A wardrobe's cornice is a loose frame that drops onto the cupboard. Design its side member: one left and one right, 240 a year.

Take the front outer corner as datum. The cupboard under it is 520 deep, with ends 18 thick whose outer faces line up with yours. The front member is 22 thick and 147 high, and meets yours at the corner, where no end grain may show. A back rail, also 22 thick and 147 high, ends 11 mm short of your outer face, with its rear face at 520.

Outside, a crown moulding 68 high is fixed along the top and a 9 mm bead along the bottom. Inside, locating blocks on the cupboard come to within 23 mm of the outer face and need 1 mm of play.

Two people lift the whole cornice, about 9 kg, by its mouldings. Humidity 35 to 65%.

The locating blocks allow 23 less 1, so the member is 22 thick. It then covers the cupboard's 18 mm end, and the cornice's weight goes straight down into it.

Its outer face shows between the mouldings, so it is mahogany, sawn from planed stock 147 high and 520 long. The grain runs lengthwise, as in crown and bead, and the glued pieces move together.

The front end is mitred at 45 degrees through the full thickness, which hides the end grain.

At the back a rebate 22 long and 11 deep takes the end of the back rail. The rail is glued on two faces there, and the 11 mm left outside hides its end.

Mitre and rebate run the full height and nothing marks top or bottom. The same piece, turned upside down, therefore fits the other side, and the shop makes one part where a handed pair might be expected.

The model, in FreeCAD:

```python
"""Frieze side. The origin is on the front outer corner at half height; x runs back and y inward."""

import FreeCAD as App
import Part
from FreeCAD import Vector

DEPTH = 520
STOCK = 22  # thickness of this member, the front member and the back rail
LAP = STOCK / 2  # depth of the rebate
CORNICE_H = 147

outline = [
    (0, 0),
    (DEPTH, 0),
    (DEPTH, LAP),
    (DEPTH - STOCK, LAP),  # for the back rail
    (DEPTH - STOCK, STOCK),
    (STOCK, STOCK),
    (0, 0),
]
profile = Part.makePolygon([Vector(x, y, -CORNICE_H / 2) for x, y in outline])
frieze = Part.Face(profile).extrude(Vector(0, 0, CORNICE_H))

result = frieze
Part.show(result)
```
